A control panel of about 1 kg, with a knob that the operator may push with 50 N, has to stand on the Ø25 mm steel tube of a lifter's handlebar, and this part is the seat between them. The panel's foot is 4 mm thick, leans 25° from upright and is held by two M6 × 12 screws over 0.7 mm lock washers, one 12.4 mm above and one 21.6 mm below the line where the seat touches the tube; the foot's bend begins about 30 mm above that line, and the knob is 80 mm higher than that line. There are 60 handlebars a year.

A push on the knob tips the panel with 50 × 0.080 = 4 N m, so the seat needs a firm weld on the tube and two screws well apart. At 34 mm, the screws take a pull of about 120 N.

The part is a plain strip of 8 mm S355, 22 × 52 mm, laser-cut and tapped. It lies flat against the tube and is welded along the line of contact, so the 25° lean comes from the welding jig and no bend is needed. At the tube the push bends it with at most 4,000 / 235 = 17 MPa.

The thickness comes from the screws. They reach 7.3 mm into the strip and end inside it. Its top is 22 mm above the line of contact, short of the foot's bend, so the foot lies flat. The corners have 3 mm radii.

The model, in FreeCAD:

```python
"""Dial lug. Its face on z = 0 lies against the tube; y points up the strip, and y = 0 is 32.4 mm above the line of contact."""

import FreeCAD as App
import Part
from FreeCAD import Vector

M6_D = 6
LEAN_L = 62
DIAL_SCREWS, DIAL_LUG_W, DIAL_LUG_T, DIAL_LUG_FROM = (-20, -54), 22, 8, -10

lug = Part.makeBox(DIAL_LUG_W, LEAN_L + DIAL_LUG_FROM, DIAL_LUG_T, Vector(-DIAL_LUG_W / 2, -LEAN_L, 0))
corners = [e for e in lug.Edges if abs(e.CenterOfMass.z - DIAL_LUG_T / 2) < 1e-4]
lug = lug.makeFillet(3, corners)
for y in DIAL_SCREWS:
    lug = lug.cut(Part.makeCylinder(M6_D / 2, DIAL_LUG_T + 2, Vector(0, y, -1)))

result = lug
Part.show(result)
```
